- Locks a slide-in power supply in its bay; a thumb frees it with 25 N at most.
- Datum: x inward from the case's left side, y back from its front, z across. The wall is 1.0 thick.
- Fixing: two 2 mm rivets at y 55.5 and 66.5, z 32, on seats at x 2.2.
- Wall slots: y 8.5-18, at z 27.2-30.1 and 33.9-36.8. Through them it must reach x -3.2, with the locking faces at y 10, and snap in by itself when the unit is pushed home toward +y.
- Front panel, y 5-6: window x 0-6.4, z 26.5-36. Its inner edge is the stop.
- A plastic thumb pad goes on the front end, from y -3.5 forward, centred at x 4.4, z 32; the thumb pushes toward +x at about y -11.
- 50,000 a year, indoors.

One strip can be hinge, spring and lock: 420 stainless, 0.8 x 10, formed soft in a progressive die for its 1.2 mm bend radii, then hardened to 48 HRC.

The foot lies on the rivet seats and the leaf drops to the wall at y 48.4. The thumb lifts it off the wall, so it flexes from the front rivet, at y 55.5. Two folded teeth, 7.6 apart, go out through the slots, square in front and ramped behind. Moving them 3.2 mm takes 6 x 200,000 x 0.427 x 3.2 / (45.5² x 154) = 5.1 N at the thumb. With preload against the wall I expect 12, still under 25. The model shows the leaf just touching the wall, without preload: for 12 N the die must set the free leaf 3.2 x (12 / 5.1 - 1) = 4.3 mm further out at the teeth.

Folding the teeth leaves a neck 4.4 wide. At 13 N, about where the strip meets its stop, it sees 13 x 29.5 / 0.47 = 820 MPa. The front rivet's hole sees up to 1030. The hardened steel bears both.

From y 6 the strip leans outward by 8.5 degrees, away from the window's stop edge, then cranks in to the paddle. It is cut back on one side to pass the window. A 2.6 mm hole in the paddle keys the plastic.

The model, in FreeCAD:

```python
"""Latch spring."""

from math import cos, radians, tan
import FreeCAD as App
import Part
from FreeCAD import Vector

H = 40
T = 1.0  # the case's wall
RELIEF = 1.0
LATCH_Z, LATCH_W, LATCH_T, LATCH_R, LATCH_ROOT, LATCH_END = 32, 10, 0.8, 1.2, 48.4, 71
TOOTH_Y, TOOTH_L, TOOTH_FLAT, TOOTH_OUT, TOOTH_PITCH = 10, 7.5, 1, 3.2, 7.6
NECK_W = TOOTH_PITCH - LATCH_T - 2 * LATCH_R
FLARE_Y, FLARE = 6, 8.5  # the arm leans out from the panel's window, whose edge is its stop
RIVETS_Y = (55.5, 66.5)
RIVET_HOLE = 2.1
DIMPLE_H = 1.2
CAP = (4.6, 15.5, 13.5)
CAP_X = 4.4
CAP_Y = -3.5
PADDLE_END = CAP_Y - CAP[1] + 1.8


def bent(*corners, t, r):
    """The section of a bent strip, from the corners of its middle line; r is the inside radius."""
    points = [Vector(x, y, 0) for x, y in corners]
    runs = [(b - a).normalize() for a, b in zip(points, points[1:])]
    up = Vector(0, 0, 1)
    sides, starts, ends = [], [], []
    for offset in (t / 2, -t / 2):
        edges = []
        start = points[0] + up.cross(runs[0]) * offset
        starts.append(start)
        for knee, into, out in zip(points[1:], runs, runs[1:]):
            half = into.getAngle(out) / 2
            lead = (r + t / 2) * tan(half)
            inward = (out - into).normalize()
            centre = knee + inward * ((r + t / 2) / cos(half))
            a = knee - into * lead + up.cross(into) * offset
            b = knee + out * lead + up.cross(out) * offset
            middle = centre - inward * (a - centre).Length
            edges.append(Part.LineSegment(start, a).toShape())
            edges.append(Part.Arc(a, middle, b).toShape())
            start = b
        end = points[-1] + up.cross(runs[-1]) * offset
        edges.append(Part.LineSegment(start, end).toShape())
        ends.append(end)
        sides.append(edges)
    left, right = sides
    tip = Part.LineSegment(*ends).toShape()
    root = Part.LineSegment(*starts).toShape()
    return Part.Face(Part.Wire(left + [tip] + right[::-1] + [root]))


def strap(start, end, *corners, t, r):
    """A bent strip, drawn on the XY plane, between two offsets from it."""
    strip = bent(*corners, t=t, r=r).extrude(Vector(0, 0, end - start))
    return strip.translated(Vector(0, 0, start))


def latch_plan():
    """The leaf seen from the side: foot, arm, neck, and a paddle with a key hole for the cap"""
    shoulder = TOOTH_Y + TOOTH_L + RELIEF
    lower, upper = (
        [(PADDLE_END, LATCH_W / 2), (neck, LATCH_W / 2), (neck, NECK_W / 2),
         (shoulder, NECK_W / 2), (shoulder + 5, LATCH_W / 2), (LATCH_END, LATCH_W / 2)]
        for neck in (TOOTH_Y - RELIEF, CAP_Y - 2)
    )
    outline = [(y, -z) for y, z in lower] + upper[::-1]
    wire = Part.makePolygon([Vector(0, y, LATCH_Z + z) for y, z in outline + outline[:1]])
    plan = Part.Face(wire).extrude(Vector(2 * CAP_X, 0, 0))
    plan = plan.makeFillet(0.5, [e for e in plan.Edges if e.BoundBox.XLength > CAP_X])
    holes = [(y, RIVET_HOLE / 2) for y in RIVETS_Y] + [(PADDLE_END + 3, 1.3)]
    for y, radius in holes:
        plan = plan.cut(Part.makeCylinder(radius, 2 * CAP_X, Vector(0, y, LATCH_Z), Vector(1, 0, 0)))
    return plan


arm = T + LATCH_T / 2
foot, out = arm + DIMPLE_H, arm - FLARE_Y * tan(radians(FLARE))
latch = strap(
    LATCH_Z - LATCH_W / 2, LATCH_Z + LATCH_W / 2,
    (foot, LATCH_END), (foot, LATCH_ROOT + DIMPLE_H / tan(radians(30))),
    (arm, LATCH_ROOT), (arm, FLARE_Y), (out, 0), (CAP_X, CAP_Y + 1), (CAP_X, PADDLE_END),
    t=LATCH_T, r=LATCH_R,
)
latch = latch.common(latch_plan())

# Two teeth, square in front and ramped behind
low, high = LATCH_Z - TOOTH_PITCH / 2, LATCH_Z + TOOTH_PITCH / 2
teeth = strap(
    -TOOTH_Y - TOOTH_L, -TOOTH_Y,
    (-TOOTH_OUT, low), (arm, low), (arm, high), (-TOOTH_OUT, high),
    t=LATCH_T, r=LATCH_R,
).rotated(Vector(0, 0, 0), Vector(1, 0, 0), 90)
ramp = Part.Face(Part.makePolygon([
    Vector(0, TOOTH_Y + TOOTH_L, 0),
    Vector(-TOOTH_OUT, TOOTH_Y + TOOTH_L, 0),
    Vector(-TOOTH_OUT, TOOTH_Y + TOOTH_FLAT, 0),
    Vector(0, TOOTH_Y + TOOTH_L, 0),
])).extrude(Vector(0, 0, H))
latch = latch.fuse(teeth).cut(ramp).removeSplitter()

result = latch
Part.show(result)
```
